A vacuum valve's stem screws up and down in a fixed nut, which also stops the poppet when the valve is fully open. Please design that nut.

Measure upwards from the plane where the poppet must stop. Its boss arrives there as a flat ring, 15 to 17.3 mm in diameter. The nut sits in an aluminium bonnet with a 20 mm hole from 1.5 to 7 mm; below 1.5 mm the bonnet opens out to 24 mm. The hole's lower edge has a 0.3 mm chamfer. The knob comes down to 11 mm. The stem is 17-4PH stainless with a Tr10x2 thread and passes right through.

A heavy hand puts 1.5 N·m on the stem. With the valve shut, that drives the nut upwards with 1.6 kN; at the open stop, stem and boss squeeze it with 1.1 kN. It must neither turn nor work loose, also after bakes at 150 °C. It runs greased, in room air. We build 3,000 valves a year.

Bronze CuSn12 runs on a stainless stem without galling, so the nut is turned from it in one piece, thread included.

The upward thrust decides the shape. A shoulder 23 mm across and 1.5 mm thick sits under the bonnet, so shutting the valve seats the nut instead of pushing it out. The shoulder bears with 1,600 / 82 = 20 MPa. Its flat underside is the open stop and covers the whole ring of the boss.

The body is 20.03 mm across, a 0.03 mm press in the hole, with a knurl (drawn smooth) against turning. At 150 °C the aluminium grows more than the bronze, by about 5e-6 × 20 × 130 = 0.013 mm, so some grip remains.

The nut is 10 mm long and stops 1 mm short of the knob. Chamfers of 1.3 mm lead the stem in at both ends and leave 3.7 full turns of thread. These carry 1,600 / (π × 9 × 1 × 3.7) = 15 MPa.

The model, in CadQuery:

```python
"""Drive nut."""

import math
import cadquery as cq

EDGE = 0.3
TOP_Z = 75.5
TOP_T = 5
PLATE_Z, PLATE_T = TOP_Z + TOP_T, 4
BONNET_Z, BONNET_T = PLATE_Z + PLATE_T, 9.5
PITCH = 2
NUT_BORE = 8
NUT_ROOT_D = 10.5
ROOT_W = 0.65
NUT_D, NUT_PRESS, NUT_CHAMFER, NUT_TOP = 20, 0.03, 1.3, BONNET_Z + BONNET_T + 3
SHOULDER_D, SHOULDER_T, STOP_Z = 23, 1.5, 87  # shoulder; height of the nut's underside in the valve, which is z = 0 in this model


def thread_groove(root_d, mouth_d):
    """One right-hand turn of a 30 degree groove, starting on +x at z = 0."""
    root, mouth = root_d / 2, mouth_d / 2
    wide = ROOT_W / 2 + abs(mouth - root) * math.tan(math.radians(15))
    helix = cq.Wire.makeHelix(PITCH, PITCH, root)
    return (
        cq.Workplane("XZ")
        .polyline([(root, -ROOT_W / 2), (mouth, -wide), (mouth, wide), (root, ROOT_W / 2)])
        .close()
        .sweep(cq.Workplane(obj=helix), isFrenet=True)
    )


top, groove = NUT_TOP - STOP_Z, thread_groove(NUT_ROOT_D, NUT_BORE - 0.4)
nut = (
    cq.Workplane("XY")
    .circle(SHOULDER_D / 2)  # its underside is the open stop
    .extrude(SHOULDER_T)
    .faces(">Z")
    .workplane()
    .circle((NUT_D + NUT_PRESS) / 2)  # the knurl that locks it inside the bonnet is drawn smooth
    .extrude(top - SHOULDER_T)
    .faces(">Z")
    .edges()
    .chamfer(EDGE)
    .faces(">Z")
    .workplane()
    .hole(NUT_BORE)
    .edges("%CIRCLE")
    .edges(cq.selectors.RadiusNthSelector(0))
    .chamfer(NUT_CHAMFER)
)
for z in range(-PITCH, int(top) + PITCH, PITCH):
    nut = nut.cut(groove.translate((0, 0, z)))

result = nut
```
